Dust must not drift from a station's rear deck into its electrical cabinet, yet twelve cables and an air tube have to pass. Design the wall between them; 150 a year.

Datum: x from the centre plane, z from the floor.
- Below: a steel cross member, top at z = 158, 50 mm wide.
- Sides: upright sheets with inner faces at x = ±146.8 up to z = 192, then deck sides at x = ±150. Below z = 164 the uprights bend outward, with a 6 mm outside radius.
- Above: the deck's underside at z = 225; its inside corners have a 2 mm radius. The deck is lowered on last.
- Cables and tube: eight within x = 97 to 134, z = 166 to 209; four within x = −123 to −96, z = 170 to 198; one of 10 mm at x = 0, z = 195.
- A foam strip, 286 × 60 × 10 mm and centred at z = 190, is stuck to the rear face and closes round each cable.

The foam seals the openings, so there the wall only has to back it and leave room for cables. I use 2 mm S235, laser-cut flat and welded along its foot to the cross member.

The outline follows the gap with 0.5 mm to spare at the sides and top, so the deck drops over it. That makes a step at z = 193, where the uprights end. The top corners are cut off by 2 mm to clear the deck's bends.

The foam strip ends short of the wall's edges. Alone, it would leave a 0.5 mm slit open for some 430 mm round the sides and top, with a hole about 6 mm across at each foot, under the uprights' bends, and dust would drift through. So, after painting, a bead of sealant closes the slit along the uprights and fills those two holes. The deck goes on last, so foam tape seals against it: 8 × 3 mm, stuck to the front face along the edges under the deck, from the tops of the uprights up and across, some 360 mm in all. It stands 2 mm proud of the edge, so the deck presses it back by 1.5 mm.

Two windows, 46 × 50 mm, stand at x = ±115 and z = 189 and take the two bundles. Equal windows keep the part symmetrical. The single cable has a 40 mm hole in the middle. All three openings lie behind the foam, which overlaps the windows by 4 mm or more at top and bottom.

The model, in FreeCAD:

```python
"""Bulkhead, drawn flat: x is the brief's x and y its z; the rear face lies on z = 0."""

import FreeCAD as App
import Part
from FreeCAD import Vector

LEAD = 0.5  # play at the wall's sides and top; sealant closes it at the uprights, foam tape under the deck
SHEET, PLATE = 2, 3
FOOT_BAR = (780, 120, 8)
RAIL_H = 150
FRAME_TOP = FOOT_BAR[2] + RAIL_H
UPSTAND_X = 149.8
UPSTAND_Z = 192
CAB_HALF = 152
DECK_TOP = 227
DUCT_Z = 195
BULKHEAD_WINDOW = (46, 50, 4)
BULKHEAD_WINDOW_AT = (115, 189)
MAST_HOLE = 40


def rounded(width, height, radius, at=(0, 0)):
    box = Part.makeBox(width, height, SHEET, Vector(at[0] - width / 2, at[1] - height / 2, 0))
    return box.makeFillet(radius, [e for e in box.Edges if e.BoundBox.ZLength > SHEET / 2])


low, high, top = UPSTAND_X - PLATE - LEAD, CAB_HALF - SHEET - LEAD, DECK_TOP - SHEET - LEAD
right = [(low, FRAME_TOP), (low, UPSTAND_Z + 1), (high, UPSTAND_Z + 1), (high, top - SHEET), (high - SHEET, top)]
points = [Vector(x, z, 0) for x, z in right + [(-x, z) for x, z in right[::-1]]]
wall = Part.Face(Part.makePolygon(points + points[:1])).extrude(Vector(0, 0, SHEET))
for side in (-1, 1):
    wall = wall.cut(rounded(*BULKHEAD_WINDOW, at=(side * BULKHEAD_WINDOW_AT[0], BULKHEAD_WINDOW_AT[1])))
wall = wall.cut(Part.makeCylinder(MAST_HOLE / 2, SHEET, Vector(0, DUCT_Z, 0)))

result = wall
Part.show(result)
```
